We need a plate that carries a patch antenna on the front of a small satellite, 12 a year. The antenna is tuned on the bench, plugged in and screwed on from the front, and has to come off again the same way.

Datum: the plate's centre, on the body's front seat.

- Body: four M2.5 threads at ±37.5, ±31.5 mm, in posts that start 35 mm either side of the middle. Between the posts, 5 mm behind the seat is free, except at a circuit board that lies across the body, 17.9 to 19.5 mm above the datum: its edge comes within 2.5 mm of the seat.
- Opening: 83 mm wide between the rails, 74.4 mm high between two circuit boards.
- Antenna: a flat metal base with four M2.5 screws on a 63 mm square. They reach 3.8 mm behind its back. Two feeds with their plugs fill the middle 20 mm square, also behind its back.
- The antenna already stands out far, so keep its base within 3 mm of the seat.
- Load: about 0.09 kg at 12 g, or 11 N.

Height in front of the seat is scarce, so the flange is only 2.2 mm thick. That is enough for the countersunk heads at the posts: they go 1.45 mm deep and leave 0.75 mm beneath. It is too little for the antenna's screws, which reach 3.8 mm. I therefore let a core 69 mm wide stand 2 mm back between the posts, with 0.5 mm to each and 0.5 mm to the edge of the circuit board behind. The threads are then 4.2 mm long and the screws use their full reach, about eight turns instead of five.

A 28 mm square window takes the feeds and leaves 4 mm all round for drawing the cables through and plugging them in. Its 3.3 mm corners suit a 6 mm cutter.

The outline is 82.6 x 74 mm, 0.2 mm clear on every side. At twelve a year I mill it from 6061. The 11 N load is slight for four M2.5 screws.

The part in CadQuery (millimetres):

```python
"""Antenna plate."""

import cadquery as cq

LEG = 2  # how far the core stands back behind the seat, z = 0
CORNER_R = 3.3
PANEL_W = 82.6
PANEL_SCREW_AT = 37.5
ADAPTER_H = 74
ADAPTER_T = 2.2
ADAPTER_CORE = 69
BASE_SCREWS = 63
FEED_WINDOW = 28  # in the plate, for the feeds and their plugs
CLEAR = {1.6: 1.8, 2: 2.2, 2.5: 2.7, 3: 3.2, 4: 4.5}
SUNK = {2: 4.5, 2.5: 5.6}
UP = (True, True, False)
SIGNS = (1, -1)


def grid(width, height, at=(0, 0)):
    """The four corners of a rectangle."""
    return [(at[0] + sx * width / 2, at[1] + sy * height / 2) for sx in SIGNS for sy in SIGNS]


ADAPTER_SCREW_ATS = grid(2 * PANEL_SCREW_AT, BASE_SCREWS)
BASE_SCREW_ATS = grid(BASE_SCREWS, BASE_SCREWS)

plate = cq.Workplane("XY").box(PANEL_W, ADAPTER_H, ADAPTER_T, centered=UP)
# more thread, between the body's posts
core = cq.Workplane("XY", origin=(0, 0, -LEG)).box(ADAPTER_CORE, ADAPTER_H, LEG, centered=UP)
window = (
    cq.Workplane("XY")
    .rect(FEED_WINDOW, FEED_WINDOW)
    .extrude(ADAPTER_T, both=True)
    .edges("|Z")
    .fillet(CORNER_R)
)

plate = (
    plate.union(core)
    .cut(window)
    .faces(">Z")
    .workplane(origin=(0, 0, ADAPTER_T))
    .pushPoints(BASE_SCREW_ATS)
    .hole(2.5)
    .faces(">Z")
    .workplane(origin=(0, 0, ADAPTER_T))
    .pushPoints(ADAPTER_SCREW_ATS)
    .cskHole(CLEAR[2.5], SUNK[2.5], 90)
)

result = plate
```
